- Connects the end of a robot's shoulder servo to the bracket of its elbow. 6,000 a year.
- Servo side, z = 0: four mounting blocks with captive M2 nuts, on an 18 x 18 mm square. The servo's own end, 24 mm wide, lies 2.5 mm below their faces.
- Elbow side: a flat bracket base, 23 mm wide, with an 8 mm centre hole and four 2.2 mm holes on a 14 mm circle, on the square's centre lines. Its M2 screws come from the elbow side; the servo blocks a spanner behind.
- The bracket covers almost the whole face, so it is fitted last.
- Worst load: 1.18 N m of bending if a servo stalls.
- Hobbyists take it apart repeatedly, with a screwdriver only.

Two screw patterns meet here, and neither may get in the other's way. A 24 mm square plate, 4.2 mm thick, has room for both.

The screws into the servo's blocks go in first. Their heads sit in pockets 2.2 mm deep, so the bracket lies flat over them, and 2 mm of plastic stays underneath. For the bracket, steel nuts are pressed into hexagon pockets from the servo side. They stay put without a spanner and outlast threads in plastic.

At stall, 1.18 N m across the 14 mm circle pulls one nut with about 84 N. The 1.6 mm floor round it sees some 4 MPa in shear.

PA6-GF30 is injection-moulded for stiffness. Eight small pockets thin the plate to 1.6 mm between the screws, against sink marks. Eight 1 mm fins reach into the gap and end 0.2 mm from the servo.

CAD program (FreeCAD, mm):

```python
"""Square adapter."""

import math

import FreeCAD as App
import Part
from FreeCAD import Vector

DRAFT, LEAD_IN = 1, 0.3  # degrees on moulded walls over 3 mm deep; the chamfer that guides a part home
CENTRE_D, RING_R = 8, 7  # centre hole, and its ring of screws on PCD 14
CLEAR_D = 2.2
HEAD_D = 4.2
NUT_AF = 4
NUT_GRIP = 0.04
GRIP, FLOOR = 2, 1.6  # what lies under the head of a screw into a mounting block; what is left between a nut or small pocket and the bracket
FAR = 35.3
LUG_Y = 9
JOINER_REACH = 5.5
END_FACE = FAR - 3 + JOINER_REACH


def around(radius, angles):
    return [(radius * math.cos(math.radians(a)), radius * math.sin(math.radians(a))) for a in angles]


def corners(x, y):
    return [(sx * x, sy * y) for sx in (1, -1) for sy in (1, -1)]


def bore(part, points, d, z0, z1):
    """Cuts round holes in a part, from z0 to z1."""
    return part.cut([Part.makeCylinder(d / 2, z1 - z0, Vector(x, y, z0)) for x, y in points])


def rounded_outline(length, width, radius, z):
    x, y = length / 2 - radius, width / 2 - radius
    centres = [(x, y), (-x, y), (-x, -y), (x, -y)]
    arcs = [
        Part.makeCircle(radius, Vector(cx, cy, z), Vector(0, 0, 1), 90 * i, 90 * i + 90)
        for i, (cx, cy) in enumerate(centres)
    ]
    edges = []
    for arc, following in zip(arcs, arcs[1:] + arcs[:1]):
        edges += [arc, Part.makeLine(arc.Vertexes[-1].Point, following.Vertexes[0].Point)]
    return Part.Wire(edges)


def rounded_block(length, width, radius, z0, z1):
    """Makes a drafted block; it has its sizes at z0."""
    inset = (z1 - z0) * math.tan(math.radians(DRAFT))
    bottom = rounded_outline(length, width, radius, z0)
    top = rounded_outline(length - 2 * inset, width - 2 * inset, radius - inset, z1)
    return Part.makeLoft([bottom, top], True, True)


def hexagon(x, y, flat, z):
    turn = nut_turn(x, y)
    points = around(flat / math.cos(math.radians(30)), [turn + 60 * i for i in range(6)])
    points = [Vector(x + px, y + py, z) for px, py in points]
    return Part.makePolygon(points + points[:1])


def nut_pockets(part, points, floor, mouth):
    """Cuts hexagon pockets that keep a nut, each with a flat toward the pattern's edge."""
    flat = NUT_AF / 2 - NUT_GRIP
    into = math.copysign(LEAD_IN, floor - mouth)
    pockets = [Part.Face(hexagon(x, y, flat, mouth)).extrude(Vector(0, 0, floor - mouth)) for x, y in points]
    leads = [
        Part.makeLoft([hexagon(x, y, flat + LEAD_IN, mouth), hexagon(x, y, flat, mouth + into)], True, True)
        for x, y in points
    ]
    return part.cut(pockets).cut(leads)


def nut_turn(x, y):
    return 30 if abs(y) < 1 else 0


RING = around(RING_R, (0, 90, 180, 270))
LUG_SQUARE = corners(LUG_Y, LUG_Y)
PLATE_W = 24
ADAPTER_T = 4.2
FIN_T, FIN_H, FIN_PITCH = 1, END_FACE - FAR - 0.2, 4.8  # fins stand in the gap between a servo's end and the piece on it

adapter = rounded_block(PLATE_W, PLATE_W, 1.5, 0, ADAPTER_T)

recesses = []
for points, length, width in [(corners(4.6, 9.1), 2.4, 3.4), (corners(9.1, 4.6), 3.4, 2.4)]:
    for x, y in points:
        recesses.append(Part.makeBox(length, width, ADAPTER_T - FLOOR, Vector(x - length / 2, y - width / 2, 0)))
adapter = adapter.cut(recesses)

fins = []
for angle in (0, 90, 180, 270):
    for y in (-FIN_PITCH / 2, FIN_PITCH / 2):
        fin = Part.makeBox(1.8, FIN_T, FIN_H, Vector(PLATE_W / 2 - 0.3 - 1.8, y - FIN_T / 2, -FIN_H))
        fins.append(fin.rotated(Vector(0, 0, 0), Vector(0, 0, 1), angle))
adapter = adapter.multiFuse(fins).removeSplitter()

adapter = nut_pockets(adapter, RING, ADAPTER_T - FLOOR, 0)
adapter = bore(adapter, [(0, 0)], CENTRE_D, 0, ADAPTER_T)
adapter = bore(adapter, RING + LUG_SQUARE, CLEAR_D, 0, ADAPTER_T)
adapter = bore(adapter, LUG_SQUARE, HEAD_D, GRIP, ADAPTER_T)

result = adapter.removeSplitter()
Part.show(result)
```
